Design the hollow shaft of a tool-changing milling spindle for 25,000 rpm. Distances run from the tool face.

- Holders: HSK-E32, receiver to DIN 69063-5.
- Six gripper segments, 4.9 mm wide, hook in behind 28 mm. Their hooks are 6 mm long, reach 20.8 mm diameter, have 0.6 mm root radii and pull forward with 5.2 kN together.
- Clamping cone: its 10 mm neck stops at 48 mm; the drawbar's M6 end passes on into it.
- Drawbar 9.15 mm; disc springs 18 mm outside, 124 to 266 mm, 2.4 kN; 18.45 mm nut behind.
- Front bearings and spacer: 35 mm bore, 28 to 60 mm. An M35 x 1.5 nut, centred on the shaft, clamps them from the front.
- Magnet ring: 30.1 mm bore, 88 to 188 mm, between 8 mm balance rings of 30 mm bore. It needs a core that carries magnetic flux.
- Rear bearings: 25 mm bore, 238 to 256 mm; then a 14.5 mm encoder wheel and M25 x 1.5 nut.
- 500 N sideways at the tool face.
- 300 a year.

Holders and gripper rub on this shaft at every tool change, while its middle must carry magnetic flux. Case-hardened 16MnCr5 gives a hard skin on a tough, magnetic core. It is turned, deep drilled, hardened and ground.

- Outside, a 41 mm collar stops the front bearings. Behind it the steps only get smaller (34.5, 30.03, 27.8, 25 mm), so balance rings and rear bearings slide on from the rear. The balance rings shrink on with 0.03 mm.
- The front bearing seat runs forward to the thread relief and centres the nut.
- The hook groove is 21 mm across. Its edge has a 0.4 mm chamfer to clear the hooks' root radii. That leaves 1.5 mm of contact: 5,200 / (6 × 4.9 × 1.5) = 118 MPa.
- A web at 48 mm stops the cone. The bore widens from 9.2 to 18.5 mm at 124 mm, and that shoulder carries the springs.
- Bending at the 29.6 mm relief is low: 500 N × 44 mm × 166 / 203 = 18 Nm, or 7 MPa on 2,520 mm³.
- Two flats, 26 mm across, hold the shaft while the front nut is tightened.

CAD program (CadQuery, mm):

```python
"""Shaft."""

import cadquery as cq

EDGE = 0.4  # chamfer on turned edges
K5 = 0.006  # interference of bearing seats


def steps(*rows):
    """Contour from rows of (diameter, end[, front chamfer, rear chamfer]), with its proud corners chamfered."""
    start, points = 0, []
    beside = [-1000, *(row[0] for row in rows), -1000]
    for k, (d, end, *chamfers) in enumerate(rows):
        front, rear = (max(0, min(c, (d - other) / 2)) for c, other in zip(chamfers or (EDGE, EDGE), beside[k::2]))
        points += [(d - 2 * front, start), (d, start + front), (d, end - rear), (d - 2 * rear, end)]
        start = end
    return list(dict.fromkeys((round(d, 3), round(z, 3)) for d, z in points))


NUT_Z = 10.5
SHOULDER_Z = 60
STACK_Z = 88
SPRINGS_Z = 124
REAR_BEARING_Z = 238
SHAFT_END = 284
NOSE_D = 32
NOSE_THREAD_D, TAIL_THREAD_D = 35, 25  # as for KM 7 and KM 5 lock nuts
FRONT_BEARING_BORE, REAR_BEARING_BORE, REAR_BEARING_WIDTH = 35, 25, 9  # 71907 and 71905
HSK_GAUGE, HSK_GAUGE_Z, HSK_TAPER, HSK_DEPTH, HSK_CHAMFER = 23.998, 3.2, 9.98, 17, 0.8
HSK_MOUTH, HSK_SMALL = ((round(HSK_GAUGE - (z - HSK_GAUGE_Z) / HSK_TAPER, 3), z) for z in (HSK_CHAMFER, HSK_DEPTH))
THROAT_D = 17
HOOK_D = 21
HOOK_Z = 28
HOOK_W = 6.3
WEB_Z = 48
WEB_T = 4
WEB_D = 6.5
BAR_D, SPRING_BORE, ROTOR_D, WAIST_D, COLLAR_D, RELIEF = 9.2, 18.5, 30, 27.8, 41, 3
SHAFT_AF, SHAFT_FLAT_Z, SHAFT_FLAT_L, FLAT_CUTTER = 26, 230.5, 7, 10
STACK_L = 100
BALANCE_L = 8
MAGNET_D = 34.5
SHRINK = 0.03  # the balance rings slide on at 135 C
WHEEL_Z = REAR_BEARING_Z + 2 * REAR_BEARING_WIDTH
WHEEL_L = 14.5
LOCK_NUT_Z, NOSE_THREAD_Z = WHEEL_Z + WHEEL_L, NUT_Z + 0.5
NOSE_RELIEF_Z, GUIDE_Z = 22, WEB_Z + WEB_T + 0.25  # behind the relief the bearing seat centres the nose nut
FRONT_SEAT, REAR_SEAT, ROTOR_SEAT = FRONT_BEARING_BORE + K5, REAR_BEARING_BORE + K5, ROTOR_D + SHRINK
OUTSIDE = steps(
    (NOSE_D, NOSE_THREAD_Z), (NOSE_THREAD_D, NOSE_RELIEF_Z, 1, 0), (FRONT_SEAT, SHOULDER_Z), (COLLAR_D, SHOULDER_Z + 6),
    (MAGNET_D, STACK_Z - BALANCE_L), (ROTOR_SEAT, STACK_Z + STACK_L + BALANCE_L + 1), (WAIST_D, REAR_BEARING_Z, 0, 0.2),
    (REAR_SEAT, LOCK_NUT_Z), (TAIL_THREAD_D, SHAFT_END, 0, 1))
INSIDE = [
    (HSK_MOUTH[0] + 2 * EDGE, 0), HSK_MOUTH, HSK_SMALL, (THROAT_D, HSK_DEPTH), (THROAT_D, WEB_Z), (WEB_D, WEB_Z),
    (WEB_D, GUIDE_Z - 0.75), (BAR_D, GUIDE_Z), (BAR_D, SPRINGS_Z), (SPRING_BORE, SPRINGS_Z), (SPRING_BORE, SHAFT_END)]
GROOVES = [
    (NOSE_THREAD_D - 2.3, NOSE_RELIEF_Z, RELIEF), (FRONT_BEARING_BORE - 0.4, SHOULDER_Z - 1, 2),
    (ROTOR_D - 0.4, STACK_Z - BALANCE_L + 1, 2), (REAR_BEARING_BORE - 0.4, REAR_BEARING_Z + 1, 2),
    (TAIL_THREAD_D - 2.1, LOCK_NUT_Z, RELIEF)]
RECESSES = [(HOOK_D, HOOK_Z + HOOK_W / 2, HOOK_W), (23.4, HSK_DEPTH - 1, 2)]

shaft = (
    cq.Workplane("XZ")
    .polyline([(d / 2, z) for d, z in OUTSIDE + INSIDE[::-1]])
    .close()
    .revolve(360, (0, 0), (0, 1))
)
for d, z, width in GROOVES:
    shaft = shaft.cut(cq.Workplane("XY", origin=(0, 0, z - width / 2)).circle(d).circle(d / 2).extrude(width))
for d, z, width in RECESSES:
    shaft = shaft.cut(cq.Workplane("XY", origin=(0, 0, z - width / 2)).circle(d / 2).extrude(width))

shaft = (
    shaft.edges("%CIRCLE")
    .filter(lambda e: abs(e.Center().z - HOOK_Z) < 0.01 and abs(e.radius() - THROAT_D / 2) < 0.01)
    .chamfer(EDGE)  # clears the roots of the gripper's hooks
)

# spanner flats hold it while the nose nut is tightened
flats = (
    cq.Workplane("YZ", origin=(0, 0, SHAFT_FLAT_Z))
    .rarray(SHAFT_AF + FLAT_CUTTER, 1, 2, 1)
    .slot2D(SHAFT_FLAT_L + FLAT_CUTTER, FLAT_CUTTER, 90)
    .extrude(ROTOR_D, both=True)
)

result = shaft.cut(flats)
```
